On the left of a vehicle's nose, this piece carries one edge of a touchscreen's front panel and ties it to the deck and the removable nose cover, holding half of a 0.4 kg screen against a 50 N push. Taking sizes back from the nose's outer face, aside from the centreline and up from the floor: the panel's edge is 84.5 aside and leans back 9.5° from 67 to 184 up; the 18 mm deep display behind it reaches 83 aside; the deck's top is 106 up, with a notch 88 aside and 36 back, and has an M4 thread 52 back and 73 aside. The cover's front wall is 1.5 thick with an M3 screw 132 aside and 164 up, and its top, whose underside is 182.5 up, has an M4 screw 14 back and 96 aside; 100 a year.

Three fixings, none of them in the plane of the panel's edge, suggest one flat plate with three folded tabs. It is 2 mm DC01, laser-cut and bent, and can be welded to the panel's edge.

The plate's inner face lies at 84.5 mm, so it touches the panel and clears the display by 1.5 mm. Its outer face at 86.5 mm passes the deck's notch with 1.5 mm to spare, which lets the plate reach down to 63 mm and follow the panel's edge almost to its top.

- The foot turns in 22 mm onto the deck, with a 4.5 mm hole.
- The top tab turns out 19 mm, under the cover's top.
- The front tab runs out 54.5 mm behind the front wall and is 16 mm high.

In 2 mm sheet M4 gets under three threads and M3 only four, so the top and front tabs take clinch nuts. The cover's screws can then be driven from outside.

The model, in CadQuery:

```python
"""Near cheek. x = 0 is the vehicle's middle, 482 behind the nose's outer face, and the nose is at -x; y = 0 is the centreline, with the left at -y; z = 0 is the floor."""

import cadquery as cq

SKIN, PANEL, THICK = 1.5, 2, 6
CLEAR = {3: 3.4, 4: 4.5, 5: 5.5, 6: 6.6, 8: 9}
CLINCH = {3: (4.2, 6.3, 1.5), 4: (5.4, 7.9, 2), 5: (6.4, 8.7, 2), 6: (8.7, 11, 4)}  # self-clinching nuts: shank, body, height
HALF_L = 482
LOW_TOP = 184
RECESS_Y = 85
RECESS_Z = 67
BEZEL_PLAY = 0.5  # on each side in the recess, for the scatter of cutting and for the powder coat
BEZEL_Y = RECESS_Y - BEZEL_PLAY
NOSE_SCREW_Y, NOSE_SCREW_Z = 132, 164
END_SCREW_X, END_SCREW_Y = 468, 96
CASTOR_H = 100
SHELF_Z = CASTOR_H + THICK
STAY_SCREW = (-430, 73)
UP, DOWN, AFT = (0, 0, 1), (0, 0, -1), (1, 0, 0)


def flange(body, a, b, inward, way, length, t):
    """Folds a flange, with its reliefs, from the edge a to b of a panel's outer face."""
    a, b = cq.Vector(a), cq.Vector(b)
    half_run = (b - a).Length / 2
    normal = cq.Vector(inward).cross(cq.Vector(way))
    plane = cq.Plane(origin=(a + b) * 0.5, xDir=inward, normal=normal)
    relief = (
        cq.Workplane(plane)
        .polyline([(-t, -t), (2.5 * t, -t), (2.5 * t, 2 * t), (-t, 2 * t)])
        .close()
        .extrude(half_run + t, both=True)
    )
    strip = (
        cq.Workplane(plane)
        .moveTo(0, length)
        .lineTo(0, 2 * t)
        .tangentArcPoint((2 * t, 0), relative=False)
        .lineTo(3 * t, 0)
        .lineTo(3 * t, t)
        .lineTo(2 * t, t)
        .tangentArcPoint((t, 2 * t), relative=False)
        .lineTo(t, length)
        .close()
        .extrude(half_run, both=True)
    )
    return body.cut(relief).union(strip)


def hole(plane, point, d):
    """A cutter for a hole through one flange."""
    return cq.Workplane(plane, origin=point).circle(d / 2).extrude(2 * PANEL, both=True)


side = -1

front, top, y = SKIN - HALF_L, LOW_TOP - SKIN, BEZEL_Y + PANEL
corners = [(front, RECESS_Z - 4), (front, top), (-448, top), (-418, 130), (-418, SHELF_Z), (-450, SHELF_Z), (-468, RECESS_Z - 4)]
plate = cq.Workplane("XZ", origin=(0, side * BEZEL_Y, 0)).polyline(corners).close().extrude(PANEL)

plate = flange(plate, (front + 4, side * BEZEL_Y, top), (-456, side * BEZEL_Y, top), DOWN, (0, side, 0), 19, PANEL)
plate = flange(plate, (-442, side * y, SHELF_Z), (-418, side * y, SHELF_Z), UP, (0, -side, 0), 22, PANEL)
plate = flange(plate, (front, side * BEZEL_Y, NOSE_SCREW_Z - 8), (front, side * BEZEL_Y, NOSE_SCREW_Z + 8), AFT, (0, side, 0), NOSE_SCREW_Y + 7 - BEZEL_Y, PANEL)

# clinched nuts for the cover and nose screws, clearance for the stay screw
plate = (
    plate
    .cut(hole("XY", (-END_SCREW_X, side * END_SCREW_Y, top), CLINCH[4][0]))
    .cut(hole("YZ", (front, side * NOSE_SCREW_Y, NOSE_SCREW_Z), CLINCH[3][0]))
    .cut(hole("XY", (STAY_SCREW[0], side * STAY_SCREW[1], SHELF_Z), CLEAR[4]))
)

result = plate
```
